- Upper half of a concealed hinge on a narrow steel door; four hinges carry each door.
- Datum: the upright pin axis.
- Pin: 4 mm diameter, 52 mm long under its head. The frame's knuckle takes the lower 26 mm, this piece the upper 26 mm. The head, 6.5 mm across, rests on top.
- Door skin: 1.5 mm steel, inner face 4.1 mm in front of the axis. The piece is fixed there, with nothing showing outside.
- The door's edge flange has its inner face 4.2 mm beside the axis. On the other side a label begins 24 mm from it.
- Load: the door weighs about 2.8 kg (120 x 1,989 x 1.5 mm of steel), so 7 N a hinge. It is swung by hand through 107 degrees.
- The hinge is also the door's earth connection.
- Indoor use; 8,000 a year.

At 8,000 a year and 7 N each, cost matters more than strength, so the leaf is one strip of 2 mm DC01, notched, curled and cut off in a progressive die.

The sheet thickness follows from the room. A bore radius of 2.1 mm plus 2 mm of steel is 4.1 mm, which lays the flat exactly on the door skin and leaves 0.1 mm between knuckle and edge flange. A 2.5 mm sheet would strike that flange.

The curl wraps 295 degrees round a 4.2 mm bore and stops about 0.4 mm short of the flat. That encloses the 4 mm pin without a weld.

The flat reaches 22 mm from the axis. Some 18 mm of it lies clear of the curl, room for spot-welding electrodes, and spot welds leave no fastener outside.

The leaf is painted with its door, but the bore is masked: bare steel on the pin carries the earth connection.

CAD program (build123d, mm):

```python
"""Door leaf."""

from build123d import *

SHEET = 2
KNUCKLE_BORE, KNUCKLE, CURL = 4.2, 26, 295
DOOR_LEAF = 22
UP = (Align.CENTER, Align.CENTER, Align.MIN)


def at_z(z):
    """Sketch plane (x, y) that extrudes upward."""
    return Plane.XY.offset(z)


def spans(plane, *boxes, r=0):
    """Rectangles given by their edges: u0, u1, v0, v1."""
    with BuildSketch(plane) as sketch:
        for u0, u1, v0, v1 in boxes:
            size = abs(u1 - u0), abs(v1 - v0)
            with Locations(((u0 + u1) / 2, (v0 + v1) / 2)):
                RectangleRounded(*size, r) if r else Rectangle(*size)
    return sketch.sketch


def sector(plane, r, start, end, centre=(0, 0)):
    with BuildSketch(plane) as sketch:
        with BuildLine():
            arc = CenterArc(centre, r, start, end - start)
            Polyline(arc @ 1, centre, arc @ 0)
        make_face()
    return sketch.sketch


def knuckle(t):
    with BuildPart() as curl:
        extrude(sector(at_z(0), KNUCKLE_BORE / 2 + t, -90, CURL - 90), amount=KNUCKLE)
        Cylinder(KNUCKLE_BORE / 2, KNUCKLE, align=UP, mode=Mode.SUBTRACT)
    return curl.part


with BuildPart() as leaf:
    add(knuckle(SHEET))
    extrude(spans(at_z(0), (-DOOR_LEAF, 0, -KNUCKLE_BORE / 2 - SHEET, -KNUCKLE_BORE / 2)), amount=KNUCKLE)

result = leaf.part
```
